An etching machine has a stainless floor pan that is washed down when cold. This part closes the pan's drain, and must hold back a spill of molten potassium hydroxide, which is used at 420 to 700 °C, until then.

- Datum: the pan's upper face. The hole is 20.3 mm wide through 3 mm of steel.
- Below the pan, a fixed socket continues the hole, threaded M20 × 1.5 for 12 mm from the pan's underside.
- A flat rubber ring, 20 × 30 × 1.5 mm, seals on the upper face and should be squeezed to 1.2 mm.
- Nothing else stands within 35 mm of the hole's axis.
- It is opened from above with a simple tool, not with bare fingers, and the pan is wiped weekly, so it should stand low.
- 12 a year.

Alkali and wash water point to 304 stainless, and a round threaded piece at this number is turned from bar and passivated.

The head is 38 mm across, so it covers the 30 mm ring with 4 mm to spare all round. The ring lies in a recess 1.2 mm deep, which is its squeezed height, and 32 mm across, since the rubber spreads so far when squeezed: √(20² + (30² − 20²) × 1.5 / 1.2) = 32. Outside the recess a lip 3 mm wide stands on the pan. The head's top lies 5 mm above the pan, with the rim rounded to 3 mm so that a cloth slides over. The M20 × 1.5 shank ends 10 mm below the pan's face. Three of those are the pan's own thickness, so it reaches 7 mm into the socket. A 3 mm relief under the head lets the thread run out.

The ring is the weak spot. EPDM, the usual rubber for alkali, lasts to about 150 °C, and the melt comes at 420 °C or more, so a hot spill that reaches the ring spoils it. A head that stood on the ring alone would then leave the melt a gap of 1.2 mm. The steel lip stays when the rubber is gone. The plug is screwed down hard, until a 0.05 mm feeler enters nowhere under the lip. Flow through a slit goes with the cube of its height, and (1.2 / 0.05)³ is 13 800. It also falls with the slit's length, which is 3 mm under the lip and would be 9 mm from the head's rim to the hole: 13 800 × 3 / 9 = 4600. So the seam passes less than a thousandth of what the open gap would. For this the pan's designer is asked to have the pan faced within 20 mm of the hole's axis, once the socket is fixed: flat to 0.05 mm, and square to the thread. Nickel anti-seize paste on thread and lip keeps stainless from galling on stainless. Melt sets at about 400 °C and may do so in the seam under the lip, but nothing here proves it. Before the plug is relied on, melt at 700 °C must be poured round one, level with its head, in a loose, dry piece of pan with a rim, behind a shield and over a dry steel tray. If any comes through before it has set, this seal must not be used. After any hot spill the ring is replaced.

For the tool, two 4 mm holes 12 mm apart take a pin spanner. They are blind, so they make no leak, and sit in a shallow dish 2 mm deep.

The model, in FreeCAD:

```python
"""Drain plug. Shuts the floor pan's wash-down hole on a flat seal; M20 x 1.5."""

import FreeCAD as App
import Part
from FreeCAD import Vector
import math

UP = Vector(0, 0, 1)
DOWN = Vector(0, 0, -1)
SIDES = (-1, 1)
DRAIN_D = 38
DRAIN_H = 5
DRAIN_THREAD = 20
DRAIN_PITCH = 1.5
DRAIN_L = 10
DRAIN_DISH = (24, 2)
DRAIN_SEAL = (30, 1.2)  # squeezed from 1.5
DRAIN_RECESS = 32  # takes the squeezed seal; the lip round it bears on the pan and slows melt when the rubber is gone
SPANNER_HOLE, SPANNER_PITCH, SPANNER_DEPTH = 4, 12, 3  # for a pin spanner


def drill(shape, places, d, depth, way=UP):
    return shape.cut([Part.makeCylinder(d / 2, depth, p, way) for p in places])


def turn(profile):
    """Revolves corners (r, z) about z."""
    points = [Vector(r, 0, z) for r, z in profile]
    half = Part.Face(Part.makePolygon(points + points[:1]))
    return half.revolve(Vector(0, 0, 0), UP, 360)


def threaded_end(d, pitch, tip, shoulder, relief):
    """Corners (r, z) of a thread from its chamfered tip to the relief at its shoulder."""
    way, root = math.copysign(1, shoulder - tip), d / 2 - 0.8 * pitch
    return [(root, tip), (d / 2, tip + way * 0.8 * pitch), (d / 2, shoulder - way * relief), (root, shoulder - way * relief), (root, shoulder)]


r, under, dish, deep = DRAIN_D / 2, DRAIN_SEAL[1], DRAIN_DISH[0] / 2, DRAIN_DISH[1]
p = turn([(0, -DRAIN_L), *threaded_end(DRAIN_THREAD, DRAIN_PITCH, -DRAIN_L, under, 3), (DRAIN_RECESS / 2, under), (DRAIN_RECESS / 2, 0), (r, 0),
          (r, DRAIN_H), (dish + deep, DRAIN_H), (dish, DRAIN_H - deep), (0, DRAIN_H - deep)])
top = [e for e in p.Edges if isinstance(e.Curve, Part.Circle) and abs(e.Curve.Center.z - DRAIN_H) < 1e-4]
p = p.makeFillet(3, [max(top, key=lambda e: e.Curve.Radius)])
p = drill(p, [Vector(s * SPANNER_PITCH / 2, 0, DRAIN_H - deep) for s in SIDES], SPANNER_HOLE, SPANNER_DEPTH, DOWN)

result = p
Part.show(result)
```
